Half of a tape cutter: the stationary blade. The tape is gummed paper up to 80 mm wide. Set y = 0 at the shear plane, y positive to the rear, x = 0 at the tape's middle.

The blade lies on a flat steel bridge whose front edge is at y = 6. Two 4 mm studs stand up from the bridge at x = ±54, y = 14. A 1 mm guide plate clamps down on top, 2.5 mm above the bridge. Behind, the toes of a removable plate begin at y = 23.

The moving blade's flat face comes down in front, sprung rearward against this one with 9 N. It is hinged, so it can follow. Its cut starts at x = 44 and runs to x = -52, and a horn at x = 46 to 52 stays in contact when it is raised.

Cutting force is around 20 N. A wet brush is close by, so the air is damp and gummy. 2,000 a year.

The edge must be hard and must not rust, so I use stainless 420, laser cut, hardened, ground and passivated.

The gap between bridge and guide plate sets the thickness at 2.5 mm. The blade is 124 mm wide, so the horn at 52 mm always has an edge to lean on. It runs back to y = 22, just short of the toes, and has two 4.2 mm holes for the studs.

The edge is skewed by 0.5 degrees. It meets the shear plane at x = -52 and lies 0.84 mm behind it at x = 44, where the cut begins. The part of the moving blade that has already passed therefore stands clear, and the spring presses the two together only at the point that is cutting.

The front face slopes back under the edge, which leaves a 60 degree edge. It is ground last, after hardening.

The part in CadQuery (millimetres):

```python
"""Fixed blade. Here the shear plane is y = -100, not 0, and the bridge's top is z = 24.5."""

from math import radians, tan
import cadquery as cq

THIN = 1
BED = 28
SHEAR, ANVIL, ANVIL_HALF, ANVIL_BACK, ANVIL_BEVEL = -100, 2.5, 62, -78, 60
ANVIL_STUDS = [(x, -86) for x in (54, -54)]
BRIDGE_TOP = BED - THIN - ANVIL
BLADE_EDGE = [(-52, 26.5), (44, 22)]
ANVIL_EDGE = cq.Location((BLADE_EDGE[0][0], SHEAR, 0), (0, 0, 1), 0.5)  # crosses the moving edge, so that they touch where they cut

bevel = True

top, relief = BRIDGE_TOP + ANVIL, ANVIL / tan(radians(ANVIL_BEVEL)) if bevel else 0

waste = (
    cq.Workplane("YZ")
    .polyline([(relief, BRIDGE_TOP), (0, top), (-3, top), (-3, BRIDGE_TOP)])
    .close()
    .extrude(2 * ANVIL_HALF, both=True)
)

blade = (
    cq.Workplane("XY", origin=(0, SHEAR - 1, BRIDGE_TOP))
    .box(2 * ANVIL_HALF, ANVIL_BACK - SHEAR + 1, ANVIL, centered=(True, False, False))
    .cut(waste.val().moved(ANVIL_EDGE))
    .faces(">Z")
    .workplane(origin=(0, 0, top))
    .pushPoints(ANVIL_STUDS)
    .hole(4.2)
)

result = blade
```
